We need 4,800 a year of a part that gives a porcelain post insulator a strong M8 thread, so that steel plates and live terminals can be bolted to its ends. It sits flush in a fired pocket 16 mm across and 28 mm deep, which has two ring grooves 1.5 mm deep in its wall, and its bolt enters up to 16 mm. Tightening to 8 N·m pulls on it with about 5 kN, 8 / (0.2 x 0.008), and tries to turn it; the post stands in a dry cubicle for decades, and nothing may swell and crack the porcelain.

A fired pocket is too rough and variable for a press fit, so this is a brass bush set in cement. Brass cuts quickly, which matters at 4,800 a year, and it doesn't rust and swell in its bed. It is turned from bar: knurled while still solid, then drilled, tapped, grooved and parted. A plain wall would leave only the cement's bond to resist turning, at about 1.4 MPa.

At 12 mm across it leaves 2 mm of cement all round. It is 26 mm long, so 2 mm of cement also fits beneath it. The thread runs 19 mm deep, 3 more than the bolt needs, and the drill stops at 23. The closed end keeps wet cement out of the thread.

A groove 3 mm wide and 0.8 deep helps the cement lock the bush against the pull, but can't hold it alone. It starts where the thread ends, so the wall under it is 1.8 mm; over the thread it would be 1.2. Even if that ring carried the whole 5 kN, 5,000 / 48.6 mm² would be only 103 MPa.

The cement is the weak side. The whole 5 kN would shear the cement in the groove at 5,000 / 113 mm² = 44 MPa, where it bears about 10, and a smooth wall's bond can't be trusted with the rest, nor with the turning. So the wall has a diamond knurl over the full length, 1 mm in pitch and 0.4 deep, with its crests at 12 mm: that spreads the pull over 980 mm² of cement, at 5.1 MPa, and keys the bush against turning. Its valleys leave 1.6 mm of brass over the thread.

CAD program (OpenSCAD, mm):

```openscad
// Insert.

$fn = 96;

insert_d = 12;
insert_l = 26;
insert_thread = 19;
insert_drilled = 23;
key_groove_d = 10.4;
key_groove_w = 3;
key_groove_at = 22;
knurl_depth = 0.4;
knurl_teeth = 32;  // with 27 rows, a pitch of 1 mm square to the valleys
knurl_rows = 27;
eps = 0.01;

module knurled_bar() {  // crests and valleys alternate round the bar and along it
    n = 2 * knurl_teeth;
    points = [for (j = [0:knurl_rows], i = [0:n - 1])
        let (r = insert_d / 2 - ((i + j) % 2) * knurl_depth, angle = 360 * i / n)
        [r * cos(angle), r * sin(angle), j * insert_l / knurl_rows]];
    flanks = [for (j = [0:knurl_rows - 1], i = [0:n - 1], k = [0:1])
        let (a = j * n + i, b = j * n + (i + 1) % n, c = b + n, d = a + n)
        ((i + j) % 2 == 1 ? [[a, d, c], [a, c, b]] : [[a, d, b], [d, c, b]])[k]];
    bottom = [for (i = [0:n - 1]) i];
    top = [for (i = [0:n - 1]) (knurl_rows + 1) * n - 1 - i];
    polyhedron(points = points, faces = concat([bottom, top], flanks));
}

module insert_body() {
    difference() {
        translate([0, 0, -insert_l])
            knurled_bar();  // keys the bush against pull and turning
        translate([0, 0, -key_groove_at])  // the cement keys into this groove
            linear_extrude(key_groove_w)
                difference() {
                    circle(d = insert_d + 1);
                    circle(d = key_groove_d);
                }
    }
}

module hole(d, depth) {
    translate([0, 0, -depth])
        cylinder(d = d, h = depth + eps);
}

difference() {
    insert_body();
    hole(8, insert_thread);
    hole(6.8, insert_drilled);
}
```
